On a 1000 V cable plug that turns freely when mated, polarity keys must stay still in the panel collar while the plug revolves; this part carries them, keeps a 12 mm finger off the socket and holds the contact spring in. Heights start at the top of the plug's 11 mm boss, from which a 9 mm copper tube rises to 10.2 mm, with an 8.3 mm groove from 2.2 to 3.8 mm and a 6.9 mm contact spring inside its mouth; a seal round the boss must also be kept down. When mated, the collar is 13.25 mm in bore near the boss, then, from about 1 mm up, 11.4 mm with five equal keyways, 1.6 mm wide and out to radius 6.5, that flare toward the plug and meet in crests, and it ends at 12 mm; a 6 mm pin passes through, and 100,000 are made yearly.

The sleeve has to snap on and then turn, which suits unfilled flame-retardant nylon. Three hooks inside its 9.2 mm bore reach 0.25 mm behind the edge of the tube's groove and stay 0.1 mm off the groove's floor, so they hold without gripping. A window above each hook lets the mould form it without a slide.

The far end closes to a lip with a 6.2 mm mouth. The pin passes, the contact spring cannot come out, and a finger is kept off the copper. The mouth is chamfered to guide the pin.

Five keys reach radius 6.4 and taper from 1.4 to about 1.2 mm wide, which leaves at least 0.1 mm a side in the keyways. Their leading ends are pointed, so that a key landing near a crest slides off to one side. The Ø12.9 foot covers the seal and still passes inside the collar.

The model, in build123d:

```python
"""Key sleeve: z from its foot, which sits 0.1 mm above the top of the plug's boss. CABLE_Z, STEM_TOP and SLEEVE_Z count from the plug's back."""

from math import radians, tan
from build123d import *

DRAFT = 0.6
SLOPE = tan(radians(DRAFT))
PLAY = 0.1  # a side, where mouldings slide
ELBOW_H = 20
CABLE_Z = ELBOW_H / 2
STEM_TOP = 17.8
TUBE_D = 9
SNAP_Z = 10
SNAP_W = 1.6
SLEEVE_D, SLEEVE_L, SLEEVE_LIP, MOUTH_D, MOUTH_CHAMFER = 11, 11.5, 1.35, 6.2, 0.8
FOOT_D, FOOT_T, FOOT_BLEND = 12.9, 0.7, 0.4
KEYS, KEY_ANGLE, KEY_W, KEY_R = 5, 18, 1.2, 6.4
KEY_POINT = 0.8
HOOKS, HOOK_ANGLE, HOOK_ARC, HOOK_R = 3, 40, 30, 4.25  # a hook under each window
SLEEVE_Z = STEM_TOP + PLAY
HOOK_Z = CABLE_Z + SNAP_Z + SNAP_W - 2 * PLAY - SLEEVE_Z


def turned(*outline):
    """A solid about z from (diameter, z) corners."""
    with BuildPart() as solid:
        with BuildSketch(Plane.XZ):
            Polygon(*[(d / 2, z) for d, z in outline], align=None)
        revolve(axis=Axis.Z)
    return solid.part


def drafted(d, length):
    """The diameter that d opens to over a length of draft."""
    return d + 2 * length * SLOPE


def at_hooks(*section):
    """A section of (radius, z) corners, swept through the arc of each hook."""
    with BuildPart() as sectors:
        for i in range(HOOKS):
            with BuildSketch(Plane.XZ.rotated((0, 0, HOOK_ANGLE + i * 360 / HOOKS - HOOK_ARC / 2))):
                Polygon(*section, align=None)
            revolve(axis=Axis.Z, revolution_arc=HOOK_ARC)
    return sectors.part


def hook_windows():
    inner, outer = HOOK_R - 0.35, TUBE_D / 2 + 2 * PLAY
    return at_hooks((inner, HOOK_Z), (outer, HOOK_Z), (outer + PLAY, SLEEVE_L), (inner - PLAY, SLEEVE_L))


bore, lip, eaves = TUBE_D + 2 * PLAY, SLEEVE_L - SLEEVE_LIP, SLEEVE_L - 2 * KEY_POINT
with BuildPart() as sleeve:
    add(turned((drafted(bore, lip), 0), (FOOT_D, 0), (FOOT_D - 0.1, FOOT_T), (drafted(SLEEVE_D, SLEEVE_L), FOOT_T + FOOT_BLEND), (SLEEVE_D, SLEEVE_L),
               (MOUTH_D + 2 * MOUTH_CHAMFER, SLEEVE_L), (MOUTH_D, SLEEVE_L - MOUTH_CHAMFER), (MOUTH_D, lip), (bore, lip)))
    with BuildPart(mode=Mode.PRIVATE) as key:
        with BuildSketch():
            Rectangle(1.3, KEY_W + 2 * PLAY, align=(Align.MAX, Align.CENTER))
        extrude(amount=SLEEVE_L, taper=DRAFT)
        with BuildSketch(Plane.YZ):
            Polygon((KEY_W, 0), (KEY_W, eaves), (0, SLEEVE_L), (-KEY_W, eaves), (-KEY_W, 0), align=None)
        extrude(amount=-KEY_R, mode=Mode.INTERSECT)
    with PolarLocations(KEY_R, KEYS, KEY_ANGLE):
        add(key.part)
    # Snap hooks, each under the window that moulds it
    add(at_hooks((HOOK_R, HOOK_Z), (HOOK_R, HOOK_Z - 0.4), (bore / 2 + 0.2, HOOK_Z - 2), (bore / 2 + 0.2, HOOK_Z)))
    add(hook_windows(), mode=Mode.SUBTRACT)

result = sleeve.part
```
